Inside a small metal chest, a felt liner is glued round the walls. The legs' wings stand 1 mm proud of the front and back walls, so the wall between them needs levelling. Heights are from the top of the bottom tray's flange.

- Space on each wall: 65.4 mm between the wings, and 51.7 mm up to the underside of the rim's flange. The middle 30 mm of the back wall has no flange and ends at 50.5 mm.
- Front wall: two rivet tails, 3.75 mm wide and 0.5 mm high, 9 mm each side of the middle at height 39.6 mm, give or take 0.4 mm.
- Back wall: two rivet ends, 4.4 mm wide and 1.5 mm high, 9 mm each side of the middle at height 32.6 mm.
- It goes in through a mouth of 60 x 90 mm, after all hot and wet work, and carries no load but the felt.
- One for each wall: 6,000 a year.

The piece only fills a step, so it is 1 mm card, the thickness of the wings, cut on a steel-rule die and glued to the wall. At 64.8 x 50 mm it leaves 0.3 mm to each wing, and it passes the mouth.

Front and back have their rivets at the same spacing but at different heights. Two upright slots, 6 mm wide and 13 mm long overall, take either pair, so one die and one part serve both walls. The width leaves 0.8 mm round the larger rivet ends and allows for the front pair's adjustment. The back pair still stands 0.5 mm above the card, which the felt takes up.

Corners are rounded to 1 mm, a simple outline for the bent steel rule.

CAD program (FreeCAD, mm):

```python
"""Side card, drawn about its middle. Its slots take the ends of the front wall's rivets, which hold the latch's keeper, or of the back wall's, which hold the hinge.

Heights named _Z are from the chest's feet, 26.5 mm below the top of the tray's flange; only TAILS_Z are from the card's middle.
"""

import FreeCAD as App
import Part
from FreeCAD import Vector

BODY_L, WALL_H, LEG_H = 100, 56, 23
SHEET = 0.8
INNER_L = BODY_L - 2 * SHEET
TOP_Z = LEG_H + WALL_H
TRAY_H = 5
TRAY_DROP = 1.5
TRAY_Z = LEG_H - TRAY_DROP
LEG_T = 1
WING_W = 16.5
SHOULDER_Z = TRAY_Z + TRAY_H
FELT = 1.5
CARD_H, CARD_R, CARD_PLAY, CARD_SLOT_W = 50, 1, 0.3, 6
SIDE_CARD_L = INNER_L - 2 * (WING_W + CARD_PLAY)
CARD_Z = SHOULDER_Z + CARD_PLAY + CARD_H / 2
PIN_DROP = 2.2
BODY_RIVET_DROP = 10
LID_H = 10
RIM_Z = TOP_Z + FELT + SHEET - LID_H  # the shut lid's lower edge
PIN_Z = RIM_Z - PIN_DROP
PLATE_H = 9.5
PLATE_PITCH = 18
STUD_DROP = 10
PIVOT_Z = RIM_Z + PLATE_H / 2
STUD_Z = PIVOT_Z - STUD_DROP
TAILS_Z = (PIN_Z - BODY_RIVET_DROP - CARD_Z, STUD_Z - CARD_Z)  # of hinge and keeper rivets, above a card's middle


def rivet_pair(height):
    """Two points at the rivets' spacing, at one height."""
    return [Vector(side * PLATE_PITCH / 2, height, 0) for side in (-1, 1)]


card = Part.makeBox(SIDE_CARD_L, CARD_H, LEG_T, Vector(-SIDE_CARD_L / 2, -CARD_H / 2, 0))
corners = [e for e in card.Edges if abs(e.tangentAt(e.FirstParameter).z) > 0.99]
card = card.makeFillet(CARD_R, corners)

r = CARD_SLOT_W / 2
h = (TAILS_Z[1] - TAILS_Z[0]) / 2
outline = Part.Wire([
    Part.LineSegment(Vector(r, -h, 0), Vector(r, h, 0)).toShape(),
    Part.Arc(Vector(r, h, 0), Vector(0, h + r, 0), Vector(-r, h, 0)).toShape(),
    Part.LineSegment(Vector(-r, h, 0), Vector(-r, -h, 0)).toShape(),
    Part.Arc(Vector(-r, -h, 0), Vector(0, -h - r, 0), Vector(r, -h, 0)).toShape(),
])
slot = Part.Face(outline).extrude(Vector(0, 0, LEG_T))

for point in rivet_pair(sum(TAILS_Z) / 2):
    card = card.cut(slot.translated(point))

result = card
Part.show(result)
```
